- Forearm of a 60 kg robot. Datum: elbow axis y; x forward, z up. Wrist axis: y 0, z 145.
- Elbow reducer: pilot 284, sixteen M12 on 304, face y −172. Its motor: pilot 130, four M10 on 165, face y 30. Oil between.
- Wrist: pilot 150, ten M6 on 173, 6 mm pin, face x 450.
- Wrist motors, pilot 95: one on the wrist axis, face x −239; two at y ±61, z −14, face x −212, belted to that axis with ±1.4 take-up.
- Shaft bearing 62 × 14 from x −121.
- Conduit 48 enters at x 251, z 82, y −122; leads leave opposite.
- Buffers at radius 196, −0.5° and 38.5°: 120 kN once.
- Zeroing-gauge holder 174 below the elbow; hose post at x 188, z 240.
- Drive peak 5,400 N m; 55 °C, splashes; low mass; 1,000 yearly.

Low mass and many seats on one hollow body call for a casting. A356 weighs well under half of iron, and at 1,000 a year sand moulds with two cores, one of them in two pieces, suit its size. The seats are milled and then locate the drill jigs.

One core forms the belt and shaft room, the other the elbow's gear room and motor pocket, so oil stays off the belts. The first core closes in a ring of 168 mm bore round the second's waist, and the second's ends are 278 and 214 mm across. The second is therefore made in two pieces that meet at the motor pocket's floor, where the motor's seat is milled anyway: the gear room's piece stands in the mould, the shaft core goes over its waist, and the pocket's piece is set on top. Side walls are 11 mm. A 22 mm bulkhead across the shaft room carries the bearing.

Forward, the body narrows to a tube 186 mm outside and 156 mm inside, with a modulus of 319 cm³. Drive peak gives 17 MPa there; the crash, 120 kN × 0.196 m = 23.5 kN m, gives 74 MPa.

The low motors' pilot holes are slots, so the motors slide to tension their belts. Behind the top motor's pad the core flares, which keeps the pad's corners from becoming heavy lumps. Spare holes end blind in bosses ribbed to the tube, and the ribs feed them as they freeze.

The part in CadQuery (millimetres):

```python
"""Arm housing."""

import math
import cadquery as cq

ELBOW_OFFSET = 145
DRAFT = 1.5
STOCK = 3
LEAD_IN = 0.8
RING_PRESS = 0.035  # with H7 on it, an N7 seat for a bearing's outer ring
NIP = 0.1  # an aluminium seat lets go when it is warm, so the ring stands so far out of it, and a retainer clamps it
CORD_GROOVE = 1.6
CORD_WIDTH = 2.7
PITCH = {3: 0.5, 4: 0.7, 5: 0.8, 6: 1, 8: 1.25, 10: 1.5, 12: 1.75, 16: 2, 20: 2.5}
TAP_DRILL = {3: 2.5, 4: 3.3, 5: 4.2, 6: 5, 8: 6.8, 10: 8.5, 12: 10.2, 16: 14, 20: 17.5}
OIL_THREAD = 16
OIL_PITCH = 1.5
OIL_FACE = 26
OIL_WAY = 10
SHAFT_RETAINER = {"d": 92, "circle": 78, "screws": 4, "size": 5}
MAIN_GEAR = {"back": 70}
ELBOW_GEAR = {"pilot": 284, "circle": 304, "screws": 16, "size": 12}
HAND_GEAR = {"circle": 123, "screws": 12}
ELBOW_MOTOR = {"pilot": 130, "circle": 165}
WRIST_MOTOR = {"pilot": 95, "circle": 115}
MASTERING = {"A1": 0, "A2": -90, "A3": 90, "A4": 0, "A5": 0, "A6": 0}
A3_FLAT = 174
HOLDER_R = 96
HOLDER_Y = -222
CARRIER_Y = -242
CASE_Y = CARRIER_Y + MAIN_GEAR["back"]
A3_MOTOR_Y = 30
BUFFER_R = 196
BUFFER_Y = -208
STOP_Y = -234
A3_STOPS = (-0.5, 38.5)
ARM_REAR, ARM_FRONT, ARM_SIDE, ARM_WALL, TUBE_D, RING_D = -212, 450, 120, 11, 186, 356
A6_MOTOR_X = -239
BELT_CENTRES, BELT_ANGLE, TAKE_UP = 170, 159, 1.4  # the low motors slide along their belts, to tension them
LOW_MOTOR_Y, LOW_MOTOR_Z = BELT_CENTRES * math.sin(math.radians(BELT_ANGLE)), ELBOW_OFFSET + BELT_CENTRES * math.cos(math.radians(BELT_ANGLE))
SHAFT_BEARING_X = -121
BULKHEAD_T = 22
ARM_SPARES = [(308, 168), (336, 86)]
SPARE_BOSS_D, SPARE_RIB_W, SPARE_RIB_LENGTH, SPARE_RIB_Y = 18, 14, 80, -80
GEAR_WALL_Y = -99
ARM_GLAND, ARM_GLAND_Y, BELT_WINDOW, POST_X, POST_Z, POST_BOSS_Y = (251, 82), 122, (-166, 122), 188, 240, 76
GLAND_SQUARE = 76
GLAND_TURN = 18
COMB_X = (120, -150)
COMB_Z = 138
NECK_PILOT = 150
NECK_CIRCLE = 173


def polar(r, angle, centre=(0, 0)):
    return (centre[0] + r * math.cos(math.radians(angle)), centre[1] + r * math.sin(math.radians(angle)))


def circle(d, count, start=0, centre=(0, 0)):
    return [polar(d / 2, start + 360 * k / count, centre) for k in range(count)]


def corners(w, h, centre=(0, 0)):
    return [(centre[0] + i * w / 2, centre[1] + j * h / 2) for i, j in ((1, 1), (-1, 1), (-1, -1), (1, -1))]


def case_holes(gear, centre=(0, 0)):
    return circle(gear["circle"], gear["screws"], 180 / gear["screws"], centre)


def motor_holes(motor, centre=(0, 0)):
    return circle(motor["circle"], 4, 45, centre)


def retainer_holes(retainer, centre=(0, 0)):
    return circle(retainer["circle"], retainer["screws"], 180 / retainer["screws"], centre)


def top(z):
    return cq.Plane((0, 0, z), (1, 0, 0), (0, 0, 1))


def near(y):
    return cq.Plane((0, y, 0), (1, 0, 0), (0, -1, 0))


def far(y):
    return cq.Plane((0, y, 0), (-1, 0, 0), (0, 1, 0))


def front(x):
    return cq.Plane((x, 0, 0), (0, 1, 0), (1, 0, 0))


def rear(x):
    return cq.Plane((x, 0, 0), (0, -1, 0), (-1, 0, 0))


def moved(plane, point):
    return cq.Plane(plane.toWorldCoords(point), plane.xDir, plane.zDir)


def radial(plane, r, angle, turn=0):
    """A plane at radius r round the normal of another, facing outward, or turned from there."""
    way = plane.toWorldCoords(polar(1, angle + turn)) - plane.origin
    return cq.Plane(plane.toWorldCoords(polar(r, angle)), plane.zDir, way)


class Cut:
    def __init__(self, kind, plane, at, d=0, depth=0, above=0, pitch=0):
        self.kind, self.plane, self.at = kind, plane, at
        self.d, self.depth, self.above, self.pitch = d, depth, above, pitch


CENTRE = [(0, 0)]
A4_AXIS = (0, ELBOW_OFFSET)
PATHS = ("slab", "slot")  # these run from one point to another


def case_seat(gear, plane, centre, face_d, depth):
    """Face, pilot bore and screw circle for a reducer's case."""
    return {"reducer face": Cut("face", plane, [centre], face_d, 0, STOCK),
            "reducer seat": Cut("seat", plane, [centre], gear["pilot"], depth),
            "case screws": Cut("tap", plane, case_holes(gear, centre), gear["size"], 2 * gear["size"] + 4)}


def ring_recess(plane, centre, pilot):
    """For an O-ring round a pilot, under the flange."""
    return Cut("bore", plane, [centre], pilot + 2 * CORD_WIDTH, CORD_GROOVE)


def buffer_seats(angles):
    """Milled flats and stud holes at both ends of a stop sector."""
    cuts = {}
    for k, (angle, way) in enumerate(zip(angles, (-90, 90)), 1):
        path = [polar(10, angle + way, polar(r, angle)) for r in (160, 246)]
        cuts[f"buffer flat {k}"] = Cut("slot", near(CASE_Y - 6), path, 20, 0, CASE_Y - 6 - STOP_Y)
        cuts[f"buffer stud {k}"] = Cut("tap", radial(near(BUFFER_Y), BUFFER_R, angle, way), CENTRE, 8, 17)
    return cuts


def oil_port(k, plane, wall):
    """The plug's thread, and a smaller way that leads on through the thick wall."""
    return {f"oil plug {k}": Cut("tap", plane, CENTRE, OIL_THREAD, 14, pitch=OIL_PITCH),
            f"oil way {k}": Cut("drill", plane, CENTRE, OIL_WAY, wall)}


HOLDER_SCREWS = [polar(HAND_GEAR["circle"] / 2, 90 + side * 180 / HAND_GEAR["screws"]) for side in (1, -1)]


def holder_plane(flat, angle):
    """A gauge holder stands on a flat of a joint's barrel, and aims at the end of the link arm's lug."""
    plane = radial(near(HOLDER_Y), flat, angle)
    return cq.Plane(plane.origin, plane.yDir, plane.zDir)


def barrel_flat(r, angle, run, end, start=CASE_Y - STOCK):
    """Milled from the reducer's side with the flank of the cutter."""
    return Cut("slot", near(end), [polar(run, angle + way, polar(r + 10, angle)) for way in (90, -90)], 20, 0, end - start)


def barrel_port(k, r, angle, y, wall):
    return {f"oil flat {k}": barrel_flat(r, angle, 26, y + OIL_FACE / 2), **oil_port(k, radial(near(y), r, angle), wall)}


def holder_seat(flat, angle):
    return {"holder flat": barrel_flat(flat, angle, 50, HOLDER_Y + HOLDER_R + 1),
            "holder screws": Cut("tap", holder_plane(flat, angle), HOLDER_SCREWS, 5, 13)}


A3_HOLDER = (A3_FLAT, 180 + MASTERING["A3"])
LOW_MOTORS = [(side * LOW_MOTOR_Y, LOW_MOTOR_Z) for side in (1, -1)]
LOW_SLOTS = [[polar(BELT_CENTRES + shift, 90 - side * BELT_ANGLE, A4_AXIS) for shift in (-TAKE_UP, TAKE_UP)] for side in (1, -1)]
NECK_PIN_TURN = 30
NECK_PIN, GLAND_SCREWS = [polar(NECK_CIRCLE / 2, NECK_PIN_TURN)], circle(84, 4, 45 + GLAND_TURN)
NECK_SCREWS = [polar(NECK_CIRCLE / 2, side + step) for side in (90, 270) for step in (-20, -10, 0, 10, 20)]
POST_SCREWS = [(-22, 0), (22, 0)]
ARM_CUTS = {
    **case_seat(ELBOW_GEAR, near(CASE_Y), (0, 0), 336, 30),
    **buffer_seats(A3_STOPS),
    **holder_seat(*A3_HOLDER),
    "conduit port": Cut("bore", near(-ARM_GLAND_Y), [ARM_GLAND], 46, 30),
    "fitting screws": Cut("tap", moved(near(-ARM_GLAND_Y), ARM_GLAND), GLAND_SCREWS, 5, 12),
    "belt window": Cut("bore", near(-ARM_SIDE), [BELT_WINDOW], 48, ARM_WALL + 4),
    "spare holes": Cut("tap", near(-104), ARM_SPARES, 8, 18, 4),  # blind, in bosses
    "elbow motor face": Cut("face", far(A3_MOTOR_Y), CENTRE, 208, 0, STOCK),
    "elbow motor seat": Cut("seat", far(A3_MOTOR_Y), CENTRE, ELBOW_MOTOR["pilot"], 8),
    "elbow motor O-ring": ring_recess(far(A3_MOTOR_Y), (0, 0), ELBOW_MOTOR["pilot"]),
    "elbow motor screws": Cut("tap", far(A3_MOTOR_Y), motor_holes(ELBOW_MOTOR), 10, 21),
    "lead port": Cut("bore", far(ARM_GLAND_Y), [(-ARM_GLAND[0], ARM_GLAND[1])], 56, 30),
    "comb studs": Cut("tap", far(ARM_SIDE), [(-x, COMB_Z) for x in COMB_X], 8, 17),
    "low motor face": Cut("slab", rear(ARM_REAR), [(-125, -95), (125, 60)], 0, 0, 13),
    **{f"low motor slot {k}": Cut("slot", rear(ARM_REAR), ends, WRIST_MOTOR["pilot"] + 0.2, 16) for k, ends in enumerate(LOW_SLOTS, 1)},
    "low motor screws": Cut("tap", rear(ARM_REAR), [p for c in LOW_MOTORS for p in motor_holes(WRIST_MOTOR, c)], 6, 23),  # M6 in the flanges' holes of 9 leave the take-up
    "top motor face": Cut("face", rear(A6_MOTOR_X), [A4_AXIS], 200, 0, 6),
    "top motor seat": Cut("seat", rear(A6_MOTOR_X), [A4_AXIS], WRIST_MOTOR["pilot"], 24),
    "top motor screws": Cut("tap", rear(A6_MOTOR_X), motor_holes(WRIST_MOTOR, A4_AXIS), 8, 18),
    "retainer face": Cut("bore", rear(SHAFT_BEARING_X + NIP), [A4_AXIS], SHAFT_RETAINER["d"] + 1, 0, STOCK),
    "bearing seat": Cut("seat", rear(SHAFT_BEARING_X + NIP), [A4_AXIS], 62 - RING_PRESS, 14 - NIP),
    "retainer screws": Cut("tap", rear(SHAFT_BEARING_X + NIP), retainer_holes(SHAFT_RETAINER, A4_AXIS), SHAFT_RETAINER["size"], 15),
    "neck face": Cut("face", front(ARM_FRONT), [A4_AXIS], 200, 0, 5),
    "neck seat": Cut("seat", front(ARM_FRONT), [A4_AXIS], NECK_PILOT, 7),
    "neck screws": Cut("tap", moved(front(ARM_FRONT), A4_AXIS), NECK_SCREWS, 6, 16),
    "neck pin": Cut("ream", moved(front(ARM_FRONT), A4_AXIS), NECK_PIN, 6, 13),
    "post pad": Cut("slab", top(POST_Z), [(POST_X - 45, -36), (POST_X + 45, 36)], 0, 0, 12),
    "post screws": Cut("tap", moved(top(POST_Z), (POST_X, 0)), POST_SCREWS, 8, 25),
}


def outline(points, radius=0):
    """A polygon with round corners."""
    sketch = cq.Sketch().polygon([*points, points[0]])
    return sketch.vertices().fillet(radius) if radius else sketch


def discs(d, plane, height, points=CENTRE, taper=0):
    return cq.Workplane(plane).pushPoints(points).circle(d / 2).extrude(height, taper=taper)


def raised(sketch, plane, height, taper=0):
    return cq.Workplane(plane).placeSketch(sketch).extrude(height, taper=taper)


def lofted(rows):
    """Straight walls between outlines at several y."""
    sections = [outline(points, 10).moved(cq.Location(near(y))) for y, points in rows]
    return cq.Workplane().placeSketch(*sections).loft(ruled=True)


def turned(profile, plane=cq.Plane.XY(), radius=0):
    """Revolves (radius, height) points about the plane's normal; radius rounds the corners off the axis."""
    sketch = outline(profile)
    if radius:
        sketch = sketch.vertices("not <X").fillet(radius)
    upright = cq.Plane(plane.origin, plane.xDir, plane.yDir * -1)
    return cq.Workplane(upright).placeSketch(sketch).revolve(360, (0, 0), (0, 1))


def sector(inside, outside, start, end, plane, height, taper=0):
    """A wedge of a ring, with draft on all its sides."""
    fall = height * math.tan(math.radians(taper))
    wedge = raised(outline([(0, 0), polar(2 * outside, start), polar(2 * outside, end)]), plane, height, taper)
    back = cq.Plane(plane.origin, plane.xDir * -1, plane.zDir)  # keeps the ring's seam out of the wedge
    return turned([(inside, 0), (outside, 0), (outside - fall, height), (inside + fall, height)], back).intersect(wedge)


def drafted_end(x, half, angle=DRAFT):
    """Lets an end face fall away to both sides of the parting at y = 0."""
    fall = half * math.tan(math.radians(angle))
    return (
        cq.Workplane(cq.Plane((x, 0, ELBOW_OFFSET), (0, 1, 0), (0, 0, -1)))
        .polyline([(0, 0), (half, -fall), (half, 20), (-half, 20), (-half, -fall)])
        .close()
        .extrude(half, both=True)
    )


def drilled(cut):
    """Diameter and full depth of the drill under a hole."""
    if cut.pitch:
        return cut.d - cut.pitch, cut.depth + 2 * cut.pitch
    if cut.kind == "tap":
        return TAP_DRILL[cut.d], cut.depth + 2 * PITCH[cut.d]
    if cut.kind == "ream":
        return cut.d - 0.3, cut.depth + 1
    return cut.d, cut.depth


def cutter(cut):
    """The room that one feature takes out."""
    r, over = cut.d / 2, cut.above + (0.5 if cut.above else 0)
    if cut.kind == "slab":
        (x0, y0), (x1, y1) = cut.at
        room = cq.Workplane().box(x1 - x0, y1 - y0, over, centered=False).translate((x0, y0, 0))
    elif cut.kind == "slot":
        (x0, y0), (x1, y1) = cut.at
        room = (
            cq.Workplane(top(-cut.depth))
            .pushPoints([((x0 + x1) / 2, (y0 + y1) / 2)])
            .slot2D(math.hypot(x1 - x0, y1 - y0) + cut.d, cut.d, math.degrees(math.atan2(y1 - y0, x1 - x0)))
            .extrude(cut.depth + over)
        )
    elif cut.kind in ("face", "bore"):
        room = discs(cut.d, top(-cut.depth), cut.depth + over)
    elif cut.kind == "seat":
        room = turned([(0, -cut.depth), (r, -cut.depth), (r, -LEAD_IN), (r + LEAD_IN, 0), (0, 0)])
    else:
        d, depth = drilled(cut)
        step = [(d / 2, -depth), (d / 2, -cut.depth)] if d < cut.d else []
        room = turned([(0, -depth - d / 2 * math.tan(math.radians(20))), *step, (r, -cut.depth), (r, over), (0, over)])
    return room.val()


def machine(body, cuts):
    """Cuts a table of features into a piece."""
    for kinds in (("face", "slab"), ("bore", "slot"), ("seat",), ("drill",), ("ream", "tap")):
        rooms = [(cutter(cut), cut) for cut in cuts.values() if cut.kind in kinds]
        body = body.cut(*[
            room.moved(cq.Location(moved(cut.plane, point)))
            for room, cut in rooms
            for point in (CENTRE if cut.kind in PATHS else cut.at)
        ]).clean()
    return body


ARM_ROWS = [  # half width, and the side outline there
    (0, [(-224, -84), (-140, -88), (-30, -156), (168, -150), (372, 62), (428, 150), (380, 234), (-224, 232)]),
    (ARM_SIDE - 32, [(-221.6, -81), (-139, -85), (-29, -152), (164, -146), (366, 62), (412, 152), (366, 218), (-221.6, 220)]),
    (ARM_SIDE, [(-220.7, -76), (-136, -78), (-26, -136), (152, -128), (338, 72), (380, 156), (346, 198), (-220.7, 207)]),
]
ARM_ROOM = [(-198, -71), (-134, -74), (-24, -136), (156, -130), (352, 66), (394, 150), (364, 200), (-198, 200)]
ARM_BELLY = [(-84, 160, -135), (0, 163, -138), (84, 160, -135)]  # y, and the corner of the core that keeps the belly's wall even


def arm_plan(side):
    """Seen from above, the arm narrows toward its tube."""
    return outline([(-300, -side - 1), (130, -side - 1), (460, 30 - side), (460, side - 30), (130, side + 1), (-300, side + 1)])


def arm_skin():
    axis = moved(front(0), A4_AXIS)
    rows = [(-y, points) for y, points in ARM_ROWS[:0:-1]] + ARM_ROWS
    arm = (
        lofted(rows)
        .intersect(raised(arm_plan(ARM_SIDE), top(-200), 500))
        .union(turned([(0, 250), (TUBE_D / 2 - 8, 250), (TUBE_D / 2, 350), (TUBE_D / 2, ARM_FRONT + 6), (0, ARM_FRONT + 6)], axis))
        .cut(drafted_end(ARM_FRONT + 5, TUBE_D / 2 + 2))
        .union(turned([(0, 0), (RING_D / 2 + 2, 0), (RING_D / 2 - 2, -CASE_Y - 3), (RING_D / 2 - 8, -CASE_Y + STOCK), (0, -CASE_Y + STOCK)], near(0)))
        .union(turned([(0, 0), (RING_D / 2 + 2, 0), (RING_D / 2, 50), (126, ARM_SIDE + 6), (0, ARM_SIDE + 6)], far(0)))
        .union(sector(166, 226, A3_STOPS[0] - 2, A3_STOPS[1] + 2, near(-100), -STOP_Y - 100, DRAFT))
    )
    for plane, way in ((near(0), 1), (far(0), -1)):
        arm = (
            arm.union(raised(outline(corners(40, 126, (way * (A6_MOTOR_X + 15), ELBOW_OFFSET)), 4), plane, 61, DRAFT))
            .union(raised(outline(corners(76, 24, (way * POST_X, POST_Z - 8)), 4), plane, 30, 3))
            .union(discs(34, plane, 12, [(way * -196, 238)], 5))
            .union(discs(36, plane, POST_BOSS_Y, [(way * POST_X, POST_Z - 7)], DRAFT))
        )
    gland = cq.Sketch().rect(GLAND_SQUARE + 6, GLAND_SQUARE + 6, angle=GLAND_TURN).vertices().fillet(11)
    return (
        arm.union(discs(76, far(100), ARM_GLAND_Y - 100, [(-ARM_GLAND[0], ARM_GLAND[1])], 5))
        .union(raised(gland, moved(near(-96), ARM_GLAND), ARM_GLAND_Y - 96, 5))
    )


def arm_rooms():
    """Belt and shaft rooms, and across them the elbow's gear room and motor pocket."""
    axis, side = moved(front(0), A4_AXIS), ARM_SIDE - ARM_WALL
    belly = [(y, [(80, z - 2), (x, z), (x + 172, z + 180), (80, z + 180)]) for y, x, z in ARM_BELLY]
    shafts = (
        raised(outline(ARM_ROOM, 12), near(side), 2 * side)
        .faces("<Y or >Y").edges().chamfer(10)
        .union(raised(outline([(-88, 190), (88, 190), (80, 209), (0, 220), (-80, 209)]), front(-198), 556))
        .union(lofted(belly))
        .intersect(raised(arm_plan(side), top(-200), 500))
        .union(turned([(0, -105), (RING_D / 2 - ARM_WALL, -105), (RING_D / 2 - ARM_WALL, 46), (125, side - 2), (0, side - 2)], far(0)))
        .cut(turned([(0, -130), (174, -130), (174, GEAR_WALL_Y), (84, GEAR_WALL_Y), (84, 2), (120, 2), (120, 130), (0, 130)], far(0), 6))
        .union(sector(178, 212, A3_STOPS[0] + 8, A3_STOPS[1] - 8, near(-90), 124))
        .cut(raised(outline(corners(300, 150, (0, ELBOW_OFFSET + 20))), front(SHAFT_BEARING_X - 2), BULKHEAD_T + 2))
        # The core flares behind the top motor's pad, which keeps the pad's corners near the rear wall's thickness
        .union(turned([(0, -296), (44, -296), (44, -222), (70, -198), (70, -170), (27, -170), (27, 290), (78, 290), (78, 415), (71, 425), (71, 510), (0, 510)], axis))
        .cut(discs(SPARE_BOSS_D, near(-76), ARM_SIDE, ARM_SPARES))
    )
    for x, z in ARM_SPARES:  # a rib leads from each boss to the tube, and feeds it as it freezes
        shafts = shafts.cut(raised(outline(corners(SPARE_RIB_LENGTH, SPARE_RIB_W, (x + SPARE_RIB_LENGTH / 2, z))), near(SPARE_RIB_Y), ARM_SIDE))
    elbow = turned([(0, -225), (139, -225), (138, -111), (70, -111), (70, -5), (62, -5), (62, A3_MOTOR_Y + STOCK), (107, A3_MOTOR_Y + STOCK), (110, 170), (0, 170)], far(0), 3)
    return shafts, elbow


ARM_CUTS |= barrel_port(1, A3_FLAT, 240, -126, 40) | barrel_port(2, A3_FLAT, 290, -126, 40)

shafts, elbow = arm_rooms()
arm = arm_skin().cut(shafts).cut(elbow)

result = cq.Workplane(obj=machine(arm.val(), ARM_CUTS))
```
